Two of these needles throttle the oil in a prosthetic knee's damper, one for bending and one for straightening, which makes 400 a year. Each closes the edge of a 2 mm jet in an aluminium block and must open by up to 1.2 mm, set finely with a screwdriver. Behind that edge, the datum, oil at up to 105 bar enters from the side as far as 3.1 mm back; a 5 mm reamed bore runs from 1 to 7 mm for a 3.2 x 1 mm O-ring, an M6 x 0.5 thread from 9.1 mm to the block's face at 14.1 mm, and a 2 mm pin crosses at 8.6 mm, its centre 2.6 mm off the axis, to keep the needle from being screwed out.

Fine adjustment asks for a slim cone and a fine thread. The cone has 40° between its sides, and one turn lifts it 0.5 mm. Cone, seal groove, neck and thread are turned in one chucking from stainless steel 303, so they run true to each other.

A 3 mm shank behind the cone leaves the side inlet open. The O-ring's groove lies 4 to 5.4 mm from the seat, so the ring stays in the reamed bore even with the needle 1.2 mm open. The land behind it is 4.94 mm across, which leaves the ring little gap to be pressed into. Oil pushes the needle outward with 10.5 MPa x 19.6 mm² = 206 N, which the thread holds.

The cross pin lies over a 3 mm neck from 6.4 to 9.8 mm. Its front shoulder meets the pin at 1.2 mm of lift, so the needle can't come out under pressure. The slot is 1.5 mm wide.

CAD program (OpenSCAD, mm):

```openscad
// Needle.

$fn = 96;

eps = 0.01;

driver_slot = 1.5;  // width of the screwdriver's slot
slot_deep = 1.5;    // depth of the screwdriver's slot
needle_bore = 5;
needle_thread_d = 6;
needle_open = 1.2;
needle_land = 6.4;
keeper_d = 2;

// [diameter, height] points, from the tip up
needle = [
    [0.8, -1.65],
    [3, 1.35],
    [3, 3.4],
    [needle_bore - 0.5, 3.4],
    [needle_bore - 0.06, 3.6],
    [needle_bore - 0.06, 9.8],
    [needle_thread_d, 10.3],
    [needle_thread_d, 13.4],
    [needle_thread_d - 0.8, 13.8]
];

// [inner diameter, outer diameter, start, end]
needle_groove = [3.4, needle_thread_d, 4, 5.4];
needle_neck = [3, needle_thread_d, needle_land, needle_land + needle_open + keeper_d + 0.2];

top = needle[len(needle) - 1][1];

// The half section of a turned shape from [diameter, height] points.
module half_section(points) {
    polygon([
        [0, points[0][1]],
        for (p = points) [p[0] / 2, p[1]],
        [0, points[len(points) - 1][1]]
    ]);
}

// The half section of a ring between two diameters and two heights.
module groove(d, d_over, start, end) {
    translate([d / 2, start])
        square([(d_over - d) / 2, end - start]);
}

module make_turned(outside, grooves = []) {
    rotate_extrude()
        difference() {
            half_section(outside);
            for (g = grooves)
                groove(g[0], g[1], g[2], g[3]);
        }
}

difference() {
    make_turned(needle, grooves = [needle_groove, needle_neck]);

    translate([-needle_thread_d / 2 - 1, -driver_slot / 2, top - slot_deep])
        cube([needle_thread_d + 2, driver_slot, slot_deep + eps]);
}
```
